A door closer's forearm is set to length on site by screwing this part into a tube with an M8 thread, 74 mm deep. Its other end is held by a clip on the frame's pivot pin, which is the datum: two flat legs 3.2 mm apart and 12 mm wide, crossed by a 4 mm rivet at 18.5 mm, with a bush 15 mm across, and 17 mm over its flange, round the pin. The tube's mouth may stand from 114.5 mm down to 67.5 mm away, and 25 mm of thread must engage at the longest. A nut 6.8 mm high locks the setting from this side of the mouth. The load is 830 N in compression over 281 mm between pins. Damp entrance air must not rust the bare thread. 150,000 a year.

This is a spade bolt, which a header makes from wire with hardly any waste. Cold-heading steel C10C starts at 7.19 mm, the pitch diameter, so the M8 thread can be rolled to size.

The end is flattened to 3.2 × 12 mm. That is 38 mm² against the wire's 41 mm², so the metal only changes shape. The flat begins 9 mm from the pin, clear of the bush, and narrows to the shank by 27 mm. A 4.2 mm hole is drilled for the rivet, leaving 25 mm² beside it, or 33 MPa.

Thread runs from 40 to 139.5 mm. The far end gives the 25 mm of engagement; the near end leaves the lock nut room at the shortest setting, where it reaches down to 60.7 mm. Taken over the whole 281 mm, the thread's core buckles at about 2.2 kN, more than twice the load. Zinc plating protects the thread, where paint would jam it.

The part in CadQuery (millimetres):

```python
"""Forearm rod."""

import cadquery as cq

RIVET_AT = 18.5
RIVET_HOLE = 4.2
FOREARM_L = 281
FLAT_FROM = 9
ROD_FLAT_W = 12
TUBE_TO = 166.5
ROD_THREAD, ROD_PITCH, ROD_FLAT, ROD_NECK, THREAD_FROM = 8, 1.25, 18, 5, 40
ROD_D = ROD_THREAD - 0.65 * ROD_PITCH  # wire at the pitch diameter, for the rolled thread
ENGAGED = 25
ROD_TO = FOREARM_L - TUBE_TO + ENGAGED
ROD_GAP = 3.2


def spade_profile():
    """Half outline of the rod's flat end."""
    r, to = ROD_FLAT_W / 2, FLAT_FROM + ROD_FLAT
    return [(FLAT_FROM, 0), (FLAT_FROM, r), (to - ROD_NECK, r), (to, ROD_D / 2)]


spade = (
    cq.Workplane("XY")
    .polyline([*spade_profile(), (FLAT_FROM + ROD_FLAT, 0)])
    .close()
    .revolve(360, (0, 0, 0), (1, 0, 0))
    .intersect(cq.Workplane("XY").box(2 * ROD_TO, ROD_GAP, 2 * ROD_FLAT_W))
)

shank = (
    cq.Workplane("YZ", origin=(FLAT_FROM + ROD_FLAT, 0, 0))
    .circle(ROD_D / 2)
    .extrude(THREAD_FROM - FLAT_FROM - ROD_FLAT)
)
thread = (
    cq.Workplane("YZ", origin=(THREAD_FROM, 0, 0))
    .circle(ROD_THREAD / 2)
    .extrude(ROD_TO - THREAD_FROM)
)
rivet_hole = (
    cq.Workplane("XZ", origin=(RIVET_AT, 0, 0))
    .circle(RIVET_HOLE / 2)
    .extrude(ROD_D / 2, both=True)
)

result = spade.union(shank).union(thread).cut(rivet_hole)
```
